A robot's lithium-ion pack lies on its lower deck and needs a cover that holds it still and keeps dropped tools off it. Datum: the pack's middle, on the deck; x left, y back, z up, in mm.

- Pack: 71 wide, 118 long, 37 high, 0.56 kg; bumps of 3 g.
- Foam pads 4 thick lie below and above it, to be squeezed by 25 to 35 %.
- Its outlet is in the front end, at x 23, 24 above the pack's underside. The plug is 14 diameter and must come out with the cover in place.
- Deck: 3.42 thick, with 3.8 holes at (±44.5, ±43), reached from underneath.
- Room: x ±55, y ±73, z up to 50; a post washer, 10 diameter, stands at (38, 73).
- No metal near the outlet. Ten needed yearly.

A folded metal box would put a conductor beside the outlet, and ten covers a year don't pay for a mould. I print it in PA12 powder, open side up, with 2 mm walls.

The inside is 42.5 mm high. That leaves 2.75 mm for each 4 mm pad, a squeeze of 31 %, so the foam holds the pack down. Sideways the pack has 0.5 mm at each side. Two ribs at each end stop it lengthwise with the same play. At 3 g the pack pushes with only 16 N.

Outside, the box is 76 × 132 × 44.5 mm, with rounded top edges, and stops short of the post washer. Two pairs of ears, 16 mm wide and 4 mm thick, reach the deck's holes. Each takes an M3 heat-set insert, so screws enter from below and threads survive repeated opening. A 16 mm hole in the front wall, centred 26.75 mm above the deck, lets the 14 mm plug through.

The model, in FreeCAD:

```python
"""Battery cover."""

import FreeCAD as App
import Part
from FreeCAD import Vector

SIDES = (1, -1)  # left, right
INSERT_D, INSERT_L = 4, 4
COVER_W = 76
COVER_L = 132
COVER_H = 44.5
COVER_R = 6
COVER_WALL, COVER_EAR, COVER_EAR_W, COVER_EAR_T = 2, 12, 16, INSERT_L
COVER_SCREWS = [(a * (COVER_W / 2 + 6.5), b * 43) for a in SIDES for b in SIDES]
PACK_SIZE = (71, 118, 37)
PACK_PLAY = 0.5
PACK_Z = (COVER_H - COVER_WALL - PACK_SIZE[2]) / 2  # the pads are squeezed by 31 %
PACK_OUTLET = (23, -PACK_SIZE[1] / 2, 24)
PACK_PLUG_D = 14
COVER_PLUG_HOLE = PACK_PLUG_D + 2


def rounded_box(w, l, h, r, top_r=0):
    """A box centred on the z axis, with rounded corners and, if given, a rounded top."""
    box = Part.makeBox(w, l, h, Vector(-w / 2, -l / 2, 0))
    box = box.makeFillet(r, [e for e in box.Edges if abs(e.CenterOfMass.z - h / 2) < 1e-4])
    if top_r:
        box = box.makeFillet(top_r, [e for e in box.Edges if e.CenterOfMass.z > h - 1e-4])
    return box


inside_w, inside_l, inside_h = COVER_W - 2 * COVER_WALL, COVER_L - 2 * COVER_WALL, COVER_H - COVER_WALL
cover = rounded_box(COVER_W, COVER_L, COVER_H, COVER_R, COVER_R - 1)

ear = rounded_box(COVER_W + 2 * COVER_EAR, COVER_EAR_W, COVER_EAR_T, 4)
cover = cover.multiFuse([ear.translated(Vector(0, y, 0)) for _, y in COVER_SCREWS[:2]])
for x, y in COVER_SCREWS:
    cover = cover.cut(Part.makeCylinder(INSERT_D / 2, COVER_EAR_T, Vector(x, y, 0)))  # M3 heat-set inserts

room = rounded_box(inside_w, inside_l, inside_h, COVER_R - COVER_WALL, COVER_R - 1 - COVER_WALL)
cover = cover.cut(room).removeSplitter()

# ribs that locate the pack
rib = COVER_L / 2 - 1 - PACK_SIZE[1] / 2 - PACK_PLAY
ribs = []
for a in SIDES:
    for b in SIDES:
        x, y = a * 10, b * (COVER_L / 2 - 1 - rib / 2)
        ribs.append(Part.makeBox(COVER_WALL, rib, inside_h + 1, Vector(x - COVER_WALL / 2, y - rib / 2, 0)))
cover = cover.multiFuse(ribs).removeSplitter()

cover = cover.cut(Part.makeCylinder(
    COVER_PLUG_HOLE / 2, COVER_WALL + 1,
    Vector(PACK_OUTLET[0], -COVER_L / 2, PACK_Z + PACK_OUTLET[2]), Vector(0, 1, 0)))

result = cover
Part.show(result)
```
